This part carries the circuit board of a small floor robot above its frame. Measured rearward from the axle and up from the frame's flat top, the board's underside lies at 8.6, with 3.2 holes at x = -20.5 and 45.5, 19.5 to each side; at the front right a socket's pins at x = -21.5 reach 1 mm below the board, so the board has no hole there and no screw fits. The frame's top is 20 wide, runs back to x = 36, has a 1 mm V rib across it at x = 14 and takes M3 screws at x = 3 (10 long) and x = 26.3 (8 long, at most 5 into the frame). Behind it rises the tenon of a removable post, 20 wide, 2.6 thick and 4.6 high, centred at x = 45.3; in front of it, from x = 42.05 to 44, the post has a shoulder level with the frame's top, which can bear this part. Ten motor leads cross below at x = -20.5 and two battery leads at x = 38, and all must be held. A child may press the board with 50 N at x = 31.5. The run is 200 a year.

Four points and a narrow frame between them suggest a spine with two cross bars. The spine is 16 mm wide and 3.6 mm thick, which leaves 6.4 mm of thread under the front screw. The bars are 5.2 mm thick, since they reach out to the bosses.

The part prints flat in PETG with the bosses upward. Three bosses take screws. The fourth only bears, and a groove in its top clears the socket's pins.

A V groove over the frame's rib places the part lengthwise to 0.3 mm while the screws are driven. At the rear screw a shallow counterbore leaves 3 mm under the head, so the 8 mm screw enters the frame by exactly 5 mm.

The rear bar has a mortise with 0.15 mm of play a side for the post's tenon. With 50 N at x = 31.5, the rear bosses take 50 x 52/66 = 39 N, which the rear bar carries 9.5 mm inward to the post.

One slot behind the front bar and one behind each of two lugs at the rear let cable ties hold the leads.

The model, in CadQuery:

```python
"""Board bracket. A spine with two cross bars and four bosses; its underside on z = 0."""

import cadquery as cq

PLAY = 0.3  # between a printed face and what it takes
HEAD_D = 5.5
CLEAR = 3.4
PILOT = 2.5
HEAD_ROOM = HEAD_D + 2 * PLAY
FLANGE_T = 3.6  # under a head, which leaves two diameters of thread in the plastic
RIB = 1  # height of the V rib that locates the board bracket on the frame
HOLDER_X = 26.3
CRADLE_W = 20
FRONT_SCREW_X, TOP_RIB_X, ROOF_FLANGE_T = 3, 14, 3  # the last is left under the rear screw's head, so that 5 of its 8 enter the frame
POST_REAR = 46.6
TENON_T = 2.6
BOSS_X, BOSS_Y, BOSS_D, BOSS_H = (-20.5, 45.5), 19.5, 7.5, 8.6
SPINE_W, SPINE_T, ARM_T = 16, FLANGE_T, 5.2
TIE_W = 2.5
TIE_T = 1
TIE_SLOT = (TIE_T + 2 * PLAY, TIE_W + 1)
LUG_X, LUG_W, LUG_Y, LUG_OUT = 38, 4.3, 12.8, 16.5  # the battery leads are tied under two lugs
BOARD_SCREWS = [(BOSS_X[0], -BOSS_Y), (BOSS_X[1], -BOSS_Y), (BOSS_X[1], BOSS_Y)]
RADIO_AT = (-21.5, 17.2)

bracket = (
    cq.Workplane("XY")
    .moveTo(sum(BOSS_X) / 2, 0)
    .rect(BOSS_X[1] - BOSS_X[0], SPINE_W)
    .extrude(SPINE_T)
    .pushPoints([(x, 0) for x in BOSS_X])
    .slot2D(2 * BOSS_Y + BOSS_D, BOSS_D, 90)
    .extrude(SPINE_T)
    .moveTo(LUG_X - LUG_W / 2, 0)
    .rect(BOSS_X[1] - LUG_X + LUG_W / 2, 2 * LUG_OUT, centered=(False, True))
    .extrude(SPINE_T)
    .edges("|Z")
    .filter(lambda e: abs(abs(e.Center().y) - SPINE_W / 2) < 0.01)
    .fillet(2)
    .pushPoints([(x, 0) for x in BOSS_X])
    .slot2D(2 * BOSS_Y + BOSS_D, BOSS_D, 90)
    .extrude(ARM_T)
    .pushPoints([(x, side * BOSS_Y) for x in BOSS_X for side in (-1, 1)])
    .circle(BOSS_D / 2)
    .extrude(BOSS_H)
)

bracket = (
    bracket.copyWorkplane(cq.Workplane("XY", origin=(0, 0, BOSS_H)))
    .pushPoints(BOARD_SCREWS)
    .hole(PILOT)
)

# the fourth boss only bears, and clears the radio socket's pins
bracket = bracket.cut(
    cq.Workplane("XY", origin=(RADIO_AT[0], BOSS_Y, BOSS_H - 2.2)).box(
        2.4, 2 * BOSS_D, 2.2, centered=(True, True, False)
    )
)

bracket = (
    bracket.copyWorkplane(cq.Workplane("XY", origin=(0, 0, SPINE_T)))
    .pushPoints([(FRONT_SCREW_X, 0)])
    .hole(CLEAR)
    .pushPoints([(HOLDER_X, 0)])
    .cboreHole(CLEAR, HEAD_ROOM, SPINE_T - ROOF_FLANGE_T)
)

# mortise for the post's tenon
bracket = bracket.cut(
    cq.Workplane("XY", origin=(POST_REAR - TENON_T / 2, 0, 0)).box(
        TENON_T + PLAY, CRADLE_W + PLAY, ARM_T, centered=(True, True, False)
    )
)

# slots for the three ties
bracket = bracket.cut(
    cq.Workplane("XY")
    .pushPoints([(BOSS_X[0] + BOSS_D / 2, 0)] + [(LUG_X + LUG_W / 2, side * LUG_Y) for side in (-1, 1)])
    .box(*TIE_SLOT, ARM_T, centered=(False, True, False))
)

bracket = bracket.cut(
    cq.Workplane("XZ")
    .moveTo(TOP_RIB_X, 0)
    .polygon(4, 2 * (RIB + PLAY))
    .extrude(SPINE_W, both=True)
)

result = bracket
```
